- Four of these lift a hydraulic power unit off the floor; 240 are needed a year.
- Each stands on the tank's vertical end wall, 3 mm steel, with its middle 20 mm from the wall's side edge and 28 mm below its top edge.
- The lid is flush with the wall and ends 10 mm above it. The eye must stay below the wall's top edge, so that the lid lifts off freely.
- Tackle: shackles with 16 mm pins, whose ends are up to 34 mm across. A spreader keeps the pull vertical.
- Load: 155 kg with oil. Two opposite eyes may carry it all, and a jerk may double it: 1,520 N on one eye.
- Oil and coolant splashes.

A flat lug set upright, edge-on to the wall, takes a vertical pull in its stiff direction. I cut it from 8 mm S235 plate, which welds well to the tank.

The 18 mm hole clears the 16 mm pin. Its centre is 18 mm from the wall, so a shackle end of 34 mm, 17 in radius, just fits beside it.

The lug is 40 mm high and ends 8 mm below the wall's top edge. At the weld, 1,520 N x 18 mm on a section of 8 x 40 mm gives 13 MPa. Above and below the hole, two strips of 11 x 8 mm share the shear, about 9 MPa. Both are low, so the thin wall behind is the part to watch, and the 40 mm of height spreads the load over it.

The lug reaches 36 mm out, and its outer corners are rounded by 18, so nothing sharp stands out at shin height.

The model, in CadQuery:

```python
"""Lifting eye, drawn lying flat: x runs out from the wall, y up it, both from the middle of the welded edge."""

import cadquery as cq

TANK_LUG = (36, 40, 8, 18)

reach, height, t, eye = TANK_LUG

result = (
    cq.Workplane("XY")
    .box(reach, height, t, centered=(False, True, True))
    .edges("|Z and >X")
    .fillet(18)
    .faces(">Z")
    .workplane(origin=(reach / 2, 0, 0))
    .hole(eye)
)
```
